- Needed: 50,000 a year. It locks a coolant insert into a coupling and frees it under a thumb from above.
- Datum: mouth face and axis, in mm.
- Barrel 16 across, mouth 9.6. A round-ended slot, 14.4 × 4.4, passes vertically through it, centred 3.6 behind the mouth.
- Upward stops: two ledges facing down, 5.5 either side, 3 below the axis at 5.6 behind the mouth, rising 20° rearward, in 2.5 wide pockets.
- Return spring: 4.3 across, standing 9.4 behind the mouth, 6.3 above the axis; 7.5 free, 1.08 N/mm, solid at 2.6.
- Insert: collar 9.5, 7.4 behind it. Latched, the collar's back lies at 5.6 and pushes 142 N toward the mouth. Pushing in must work the latch by itself.
- Thumb: 100 N at worst.
- Room: 17 above the axis, 18 wide.
- Wet with water-glycol, −17 to 115 °C.

One PPSU moulding can combine lock, button and snap-in stops, and it stands hot coolant.

The plate, 14.1 × 4.2 mm, slides in the slot. Its faces have no draft, so it lies flat on the front wall under load. The lip's edge has a 3.75 mm radius and overlaps the collar by 1.0 mm at its middle; over about 8.4 mm², 142 N gives 17 MPa. A 30 degree ramp lets the collar cam it down.

The lip clears after 1.3 mm. I allow 1.9 mm for rocking and play, then a saddle under the pad lands on the barrel and takes the thumb's force. The opening is 9.8 mm wide and oblong, so it clears the mouth when pressed.

Two legs, 1.2 mm thick and about 5 mm long, bend 0.4 mm once at assembly: 3 × 1.2 × 0.4 / (2 × 5²) = 3% strain. Their hooks match the ledges' rake and draw in when the pad snaps up. Two cored pockets keep the plate's top corners from sinking.

The part in CadQuery (millimetres):

```python
"""Thumb latch."""

from math import asin, atan2, cos, hypot, radians, sin, sqrt, tan
import cadquery as cq

BARREL_D = 16.0
SLOT_Y, SLOT_W, SLOT_L = 3.6, 4.4, 14.4
SEAT_Y = 9.4
SEAT_D = 4.5
POCKET_Y = 5.6
LEDGE_Z = -3.0
RAKE = 20  # ledges and hooks rise toward the rear, so that the hooks draw in as the latch strikes them
EDGE = 0.2
TRAVEL, PLATE_T, PLATE_L, DRAFT = 1.9, 4.2, 14.1, 0.5
LIP_RISE = 1.5  # the centre of the ring that carries the lip; the pad goes down further, as it rocks on its saddle
OPENING_D, LIP_D, RAMP_D, RAMP_ANGLE, LAND = 9.8, 7.5, 9.6, 30, 1.5
PAD_R, PAD_DRAFT, PAD_EDGE_R = 5.0, 4, 0.8
NOSE_Y, NOSE_Z, NOSE_R, PAD_RISE, CROWN_Z = 8.1, 6.0, 7.0, 8, -3.0
PARTING_Z, FLARE_Z, FLARE, HEEL_Y, HEEL_Z, TIP_Z = 7.0, 7.7, 15, 7.0, 9.1, 11.5  # the pad's underside
CHANNEL_W, CHANNEL_Z, SPRING_TOP = 4.8, 11.4, 11.8
PANEL_W, PANEL_END, PANEL_Z, PANEL_R, PANEL_DEPTH = 6.3, 4.8, 8.9, 0.6, 0.2
SLIT, SLIT_TOP, LEG_X, LEG_W, LEG_T = 1.0, 2.0, 4.7, 1.3, 1.2  # two short springy legs behind the ring that carries the lip
FOOT_R, HOOK_H, HOOK_REACH = 8.0, 1.4, 0.5
CORING_X, CORING_Z, CORING_D = 4.3, 7.5, 2.2  # two pockets in the plate's back keep its top corners from sinking
PLATE_FRONT, PLATE_BACK, FOOT_Z = SLOT_Y - PLATE_T / 2, SLOT_Y + PLATE_T / 2, LIP_RISE - FOOT_R
LEG_Y, HOOK_Y = PLATE_BACK - LEG_T, SLOT_Y + SLOT_W / 2 + HOOK_REACH


def pad_top(below=0.0):
    """All that lies under the pad's crowned top, or under a skin so far below it."""
    r, rise = NOSE_R - below, radians(PAD_RISE)
    half = (radians(90) + rise) / 2
    crest, run = (NOSE_Y - r * sin(rise), NOSE_Z + r * cos(rise)), 2 * PAD_R
    end = (crest[0] + run, crest[1] + run * tan(rise))
    return (
        cq.Workplane("YZ")
        .moveTo(NOSE_Y - r, NOSE_Z)
        .threePointArc((NOSE_Y - r * sin(half), NOSE_Z + r * cos(half)), crest)
        .lineTo(*end)
        .lineTo(end[0], CROWN_Z)
        .lineTo(NOSE_Y - r, CROWN_Z)
        .close()
        .revolve(360, (0, CROWN_Z), (1, CROWN_Z))
        .rotate((0, 0, CROWN_Z), (0, 1, CROWN_Z), 180)
    )


def under_pad():
    """The room behind the plate and under the pad, whose saddle stops on the barrel."""
    tip = SEAT_Y + PAD_R + 1
    room = (
        cq.Workplane("YZ")
        .polyline([(SLOT_Y + 0.5, PARTING_Z), (HEEL_Y, PARTING_Z), (HEEL_Y, HEEL_Z - 0.4), (SLOT_Y + 0.8, HEEL_Z - 0.4)])
        .close()
        .extrude(SLOT_L, both=True)
    )
    # the plate's round ends flare into the pad's flanks, above the slot
    flare = cq.Workplane("XY", origin=(0, SLOT_Y, FLARE_Z)).slot2D(PLATE_L, PLATE_T).extrude(NOSE_R, taper=-FLARE)
    plate = cq.Workplane("XY", origin=(0, SLOT_Y, FLARE_Z)).slot2D(PLATE_L, PLATE_T).extrude(PARTING_Z - FLARE_Z)
    rear = (
        cq.Workplane("YZ")
        .polyline([(PLATE_BACK, PARTING_Z), (tip, PARTING_Z), (tip, TIP_Z), (HEEL_Y, HEEL_Z), (PLATE_BACK, HEEL_Z)])
        .close()
        .extrude(SLOT_L, both=True)
    )
    half_chord = sqrt((BARREL_D / 2) ** 2 - (PARTING_Z - TRAVEL) ** 2)
    saddle = (
        cq.Workplane("XZ", origin=(0, PLATE_BACK, 0))
        .moveTo(-half_chord, PARTING_Z)
        .threePointArc((0, TRAVEL + BARREL_D / 2), (half_chord, PARTING_Z))
        .close()
        .extrude(PLATE_BACK - SEAT_Y)
    )
    return room.cut(flare).cut(plate).union(rear).union(saddle)


def spring_channel():
    """The channel under the pad, open to the rear, with the spring's round seat in its roof."""
    profile = cq.Sketch().rect(CHANNEL_Z - PARTING_Z, CHANNEL_W).vertices().fillet(0.4)
    channel = (
        cq.Workplane("ZX", origin=(0, SEAT_Y, (CHANNEL_Z + PARTING_Z) / 2))
        .placeSketch(profile)
        .extrude(PAD_R + 1, taper=-2 * DRAFT)
    )
    seat = cq.Workplane("XY", origin=(0, SEAT_Y, SPRING_TOP)).circle(SEAT_D / 2).extrude(HEEL_Z - 1 - SPRING_TOP)
    return channel.union(seat)


def latch_opening():
    """The oblong opening, which clears the mouth when the pad is down; the lip, cut to fit the groove; and its ramp."""
    opening = (
        cq.Workplane("XZ", origin=(0, PLATE_BACK, (LIP_RISE + TRAVEL) / 2))
        .slot2D(TRAVEL - LIP_RISE + OPENING_D, OPENING_D, 90)
        .extrude(PLATE_BACK, taper=-DRAFT)
    )
    lip = cq.Workplane("XZ", origin=(0, PLATE_BACK, 0)).circle(LIP_D / 2).extrude(PLATE_BACK, taper=-DRAFT)
    land = cq.Workplane("ZX", origin=(0, PLATE_BACK - LAND, LIP_RISE)).circle(RAMP_D / 2).val()
    ramp = cq.Solid.extrudeLinear(
        cq.Face.makeFromWires(land),
        cq.Vector(0, -cos(radians(RAMP_ANGLE)), -sin(radians(RAMP_ANGLE))) * PLATE_T,
    )
    return opening.union(lip).union(cq.Workplane(obj=ramp))


def latch_pad():
    end_x, end_r = (PLATE_L - PLATE_T) / 2, PLATE_T / 2
    flank = atan2(end_x, SEAT_Y - SLOT_Y) - asin((PAD_R - end_r) / hypot(end_x, SEAT_Y - SLOT_Y))
    shoulder = (end_x + end_r * cos(flank), SLOT_Y + end_r * sin(flank))
    tail = (PAD_R * cos(flank), SEAT_Y + PAD_R * sin(flank))
    panel = (
        cq.Workplane("XY", origin=(0, 0, PANEL_Z))
        .placeSketch(cq.Sketch().rect(PANEL_W, 2 * PANEL_END).vertices().fillet(PANEL_R))
        .extrude(NOSE_R, taper=-PAD_DRAFT)
        .faces("<Z")
        .edges()
        .fillet(0.8 * PANEL_R)
        .cut(pad_top(PANEL_DEPTH))
    )
    pad = (
        cq.Workplane("XY", origin=(0, 0, PARTING_Z))
        .moveTo(-end_x, PLATE_FRONT)
        .lineTo(end_x, PLATE_FRONT)
        .tangentArcPoint(shoulder, relative=False)
        .lineTo(*tail)
        .tangentArcPoint((-tail[0], tail[1]), relative=False)
        .lineTo(-shoulder[0], shoulder[1])
        .tangentArcPoint((-end_x, PLATE_FRONT), relative=False)
        .close()
        .extrude(NOSE_R, taper=PAD_DRAFT)
        .intersect(pad_top())
    )
    # the rim of the crowned top, without the circle where the nose meets the crown
    pad = (
        pad.edges("not %CIRCLE")
        .filter(lambda e: e.BoundingBox().zmin > PARTING_Z + 0.01)
        .fillet(PAD_EDGE_R)
    )
    return pad.cut(panel)


def leg_slit():
    """The slit round three sides of a leg, rounded at the leg's root and behind the lip."""
    depth, r = SLIT_TOP - FOOT_Z + 2, 0.8 * SLIT

    def outline(z, grow):
        low, high, mid = -grow, SLOT_W + grow, r - (r + grow) * sqrt(0.5)
        leg_start, leg_end = SLIT + grow, SLIT + LEG_W - grow
        return (
            cq.Workplane("XY", origin=(LEG_X - SLIT, LEG_Y - SLIT, z))
            .moveTo(low, r)
            .threePointArc((mid, mid), (r, low))
            .lineTo(high, low)
            .lineTo(high, high)
            .lineTo(leg_end, high)
            .lineTo(leg_end, leg_start)
            .lineTo(leg_start, leg_start)
            .lineTo(leg_start, high)
            .lineTo(low, high)
            .close()
            .val()
        )

    slit = cq.Solid.makeLoft([outline(SLIT_TOP, 0), outline(SLIT_TOP - depth, depth * tan(radians(DRAFT)))])
    return cq.Workplane(obj=slit).faces(">Z").edges().fillet(0.4 * SLIT)


def latch_hook():
    """Its crest follows the plate's round end, so that it overlaps the ledge evenly."""
    hook = (
        cq.Workplane("YZ", origin=(LEG_X - SLIT / 2, 0, 0))
        .polyline([(LEG_Y + 0.3, LEDGE_Z - HOOK_H), (PLATE_BACK - 0.2, LEDGE_Z - HOOK_H),
                   *[(y, LEDGE_Z + (y - POCKET_Y) * tan(radians(RAKE))) for y in (HOOK_Y + EDGE, LEG_Y + 0.3)]])
        .close()
        .extrude(LEG_W + SLIT)
    )
    crest = cq.Workplane("XY", origin=(0, HOOK_Y - PLATE_T / 2, 0)).slot2D(PLATE_L, PLATE_T).extrude(FOOT_Z)
    return hook.intersect(crest)


def latch_plate():
    """Its faces are parallel, so that the lip lies flat on the collar and the plate flat on the slot's front wall."""
    slit, hook = leg_slit(), latch_hook()
    plate = (
        cq.Workplane("XY", origin=(0, SLOT_Y, PARTING_Z))
        .slot2D(PLATE_L, PLATE_T)
        .extrude(FOOT_Z - 1 - PARTING_Z)
        .union(hook)
        .union(hook.mirror("YZ"))
        .cut(slit)
        .cut(slit.mirror("YZ"))
    )
    foot = (  # the foot is rounded like the barrel
        cq.Workplane("XZ")
        .moveTo(-FOOT_R, LIP_RISE)
        .threePointArc((0, FOOT_Z), (FOOT_R, LIP_RISE))
        .lineTo(FOOT_R, LIP_RISE + FOOT_R)
        .lineTo(-FOOT_R, LIP_RISE + FOOT_R)
        .close()
        .extrude(-SEAT_Y)
    )
    return plate.intersect(foot)


def latch_coring():
    return (
        cq.Workplane("ZX", origin=(0, SLOT_Y, 0))
        .pushPoints([(CORING_Z, CORING_X), (CORING_Z, -CORING_X)])
        .circle(CORING_D / 2)
        .extrude(PLATE_T, taper=-2 * DRAFT)
    )


result = (
    latch_pad()
    .cut(under_pad())
    .cut(spring_channel())
    .union(latch_plate())
    .cut(latch_opening())
    .cut(latch_coring())
)
```
